Under each fork tip of a pallet truck, two equal arms swing the load rollers down to raise the fork. Design one arm. Millimetres from its pivot, forks lowered: first toward the tip, then up.

- Pivot: a 20 mm pin in a bush of 23 outside and 15 long. The floor is 31 below.
- Roller bogie at (136, 9): a 20 mm journal in an equal bush.
- Push rod's pin at (-12, 32): 20 mm, fixed in the arm so that it neither turns nor wanders.
- A 20 mm square bar at (39, 4) ties the pair.
- The front roller's 20 mm axle, at (93, 9), is fitted from the side, past the arm.
- Sideways, 17.5 mm is free between the push rod's space and the fork's side bar.
- At worst, the rod pushes each arm tipward with 27.5 kN, and the floor pushes up with 6.5 kN at the bogie.
- Swing 58 degrees; 400,000 lifts; 1,200 arms a year.

The main forces lie in one plane, so the arm is a flat 15 mm S355 plate, laser-cut. That fills the free width but for 2.5 mm, and matches the bushes. The bores are reamed in line after the pair is welded to its bar.

With the forks lowered, the pivot answers the rod's thrust by pressing on the side of its bore away from the tip. A plain 17 mm eye would leave 5.5 mm of wall there. A nose extends the outline and makes it about 20. Below the pivot the 17 mm radius stays, which keeps the arm 14 mm off the floor.

That leaves a weak spot. With the forks raised, the arm has swung 58 degrees, and the pivot presses on the 5.5 mm wall under its bore, where the nose no longer helps. The rod then pushes with 6.5 × 79 / 27 = 19 kN, which with the floor's 6.5 makes 20 kN on the pivot. As a beam built in at both sides of the bore, the wall bends in its middle at 20,000 × 23 / 24 / (15 × 5.5² / 6) = 253 MPa, and S355 yields at 355. At its ends the moment is double, but there the wall is at least 14 mm deep, which makes no more than 20,000 × 23 / 12 / (15 × 14² / 6) = 78 MPa. The 253 is the worst, with the load off centre. A centred load gives 0.6 of it, 152 MPa, and a laser-cut edge stands about 210 for 400,000 lifts. So the wall holds, but it must not be made thinner.

The rod's pin sits in a reamed 20 mm bore at 27,500 / (20 × 15) = 92 MPa. An M6 set screw holds it. The screw stands on the side that the thrust unloads, so its hole does not weaken the stretched part of the eye, and a small flat lets the drill enter square.

A 21 mm hole lets the roller's axle through.

The part in FreeCAD (millimetres):

```python
"""Carrier arm, in the truck's coordinates: x toward the fork's tip, y up from the floor, the pivot at (1198, 31)."""

import math
import FreeCAD as App
import Part
from FreeCAD import Vector

SIDES = (-1, 1)
CARRIER_PIVOT = (1198, 31)
ROD_REAR = (1186, 63)
ROLLER_D = 80
ROLLER_PITCH = 86
BOGIE_PIVOT = (1334, ROLLER_D / 2)
PIN_D = 20
BUSH_OD = 23
LEAD_IN = 0.5
LEVER_T = 15
CARRIER_NOSE, AXLE_WAY = 12, 21
CARRIER_EYE = (*ROD_REAR, 17)
CARRIER_SCREW_ANGLE = 205
SCREW_LAND, SCREW_LAND_W, SCREW_LAND_R = 22, 10, 2  # its flat: distance from the pin's axis, width and corners


def sin(degrees):
    return math.sin(math.radians(degrees))


def cos(degrees):
    return math.cos(math.radians(degrees))


def heading(a, b):
    return math.degrees(math.atan2(b[1] - a[1], b[0] - a[0]))


def lever(*bosses):
    """The outline stretched round bosses (x, y, radius), given anticlockwise."""
    pairs = list(zip(bosses, bosses[1:] + bosses[:1]))
    normals = [heading(a, b) - math.degrees(math.acos((a[2] - b[2]) / math.dist(a[:2], b[:2]))) for a, b in pairs]
    rim = lambda boss, angle: Vector(boss[0] + boss[2] * cos(angle), boss[1] + boss[2] * sin(angle), 0)
    edges = []
    for (a, b), here, after in zip(pairs, normals, normals[1:] + normals[:1]):
        edges.append(Part.LineSegment(rim(a, here), rim(b, here)).toShape())
        edges.append(Part.Arc(rim(b, here), rim(b, here + (after - here) % 360 / 2), rim(b, after)).toShape())
    return Part.Face(Part.Wire(edges)).extrude(Vector(0, 0, LEVER_T))


def seat(body, d, spots, length, lead=LEAD_IN):
    """Reamed bores through z = 0 to length, with a lead-in at each mouth."""
    for x, y in spots:
        body = body.cut(Part.makeCylinder(d / 2, length, Vector(x, y, 0)))
        body = body.cut(Part.makeCone(d / 2 + lead, d / 2, lead, Vector(x, y, 0)))
        body = body.cut(Part.makeCone(d / 2, d / 2 + lead, lead, Vector(x, y, length - lead)))
    return body


def screw_land(eye, angle):
    """A flat on a rod pin's eye, square to the set screw."""
    land = lever((0, 0, eye[2]), *[(SCREW_LAND - SCREW_LAND_R, s * SCREW_LAND_W / 2, SCREW_LAND_R) for s in SIDES])
    land.Placement = App.Placement(Vector(eye[0], eye[1], 0), App.Rotation(Vector(0, 0, 1), angle))
    return land


arm = lever((CARRIER_PIVOT[0] - CARRIER_NOSE, CARRIER_PIVOT[1] + 5, 20), (*CARRIER_PIVOT, 17), (*BOGIE_PIVOT, 20), CARRIER_EYE)  # with the forks low, the nose takes the rod's thrust on the pivot
arm = arm.fuse(screw_land(CARRIER_EYE, CARRIER_SCREW_ANGLE)).removeSplitter()
arm = arm.cut(Part.makeCylinder(AXLE_WAY / 2, LEVER_T, Vector(BOGIE_PIVOT[0] - ROLLER_PITCH / 2, BOGIE_PIVOT[1], 0)))  # way in for the front roller's axle
arm = seat(arm, BUSH_OD, [CARRIER_PIVOT, BOGIE_PIVOT], LEVER_T)
arm = seat(arm, PIN_D, [ROD_REAR], LEVER_T)
way = Vector(cos(CARRIER_SCREW_ANGLE), sin(CARRIER_SCREW_ANGLE), 0)
arm = arm.cut(Part.makeCylinder(6 / 2, SCREW_LAND, Vector(*ROD_REAR, LEVER_T / 2), way))  # set screw

result = arm.removeSplitter()
Part.show(result)
```
